Two small hand-driven slides set a welding torch to its seam, one upright and one level. Both use this body. Heights are from its mounting face.

1. It is screwed to a flat face with four M5 threads on a 30 mm square.
2. A sliding nut, 46 mm long and 57 mm wide, passes over those screws. Its underside is at 8.25 mm, and it needs 25 mm of travel each way, with a fixed end to both.
3. The nut runs on two ground rods of 7.89 mm, 36 mm apart at a height of 20 mm. The body must hold them tight.
4. An M8 spindle turns midway between the rods. A knob and a lock nut bear on the body's ends.
5. The upright slide carries 8 kg, centred 90 mm in front of its rods.
6. Spatter and dust; 480 bodies a year.

The body is a shallow trough. Its gap is 46 + 50 = 96 mm long, so the end walls themselves stop the nut at 25 mm each way. Walls of 12 mm bring the length to 120 mm.

The rods are pressed into holes of 7.87 mm, about 0.02 mm under their size, so they need no screws. Both walls are reamed through in one jig, which keeps the rods parallel. The spindle turns freely in 8.1 mm holes.

The floor is 7.5 mm thick and stays 0.75 mm below the nut. Its M5 screws are countersunk, or the nut would hit them. The load's moment, 8 x 9.81 x 0.09 = 7 N m, is small, so 6061 will do and keeps weight off the torch mount. The body is sawn from bar, and the gap is milled out.

CAD program (CadQuery, mm):

```python
"""Trim body. Its nut slides along x, and its base is on z = 0."""

import cadquery as cq

CLEAR = {3: 3.4, 4: 4.5, 5: 5.5, 6: 6.6, 8: 9, 10: 11, 12: 13.5}
SUNK_HEAD = 2.24
TRIM = 25
TRIM_W = 57.15
TRIM_H = 34.925
TRIM_BASE = 7.5
TRIM_WALL = 12
TRIM_AXIS = 20
TRIM_NUT_L = 46
TRIM_RODS = (-18, 18)
TRIM_THREAD = 8
TRIM_SCREWS = [(x, y) for x in (-15, 15) for y in (-15, 15)]
TRIM_HALF = TRIM_NUT_L / 2 + TRIM + TRIM_WALL
TRIM_ROD_HOLE = 7.87

base_top = cq.Workplane("XY", origin=(0, 0, TRIM_BASE))
end_face = cq.Workplane("YZ", origin=(TRIM_HALF, 0, TRIM_AXIS))

channel = base_top.box(
    2 * (TRIM_HALF - TRIM_WALL), TRIM_W, TRIM_H - TRIM_BASE, centered=(True, True, False)
)

body = (
    cq.Workplane("XY")
    .box(2 * TRIM_HALF, TRIM_W, TRIM_H, centered=(True, True, False))
    .cut(channel)
    .copyWorkplane(base_top)
    .pushPoints(TRIM_SCREWS)
    .cskHole(CLEAR[5], SUNK_HEAD * 5, 90)
    .copyWorkplane(end_face)
    .pushPoints([(y, 0) for y in TRIM_RODS])
    .hole(TRIM_ROD_HOLE)
    .copyWorkplane(end_face)
    .hole(TRIM_THREAD + 0.1)
)

result = body
```
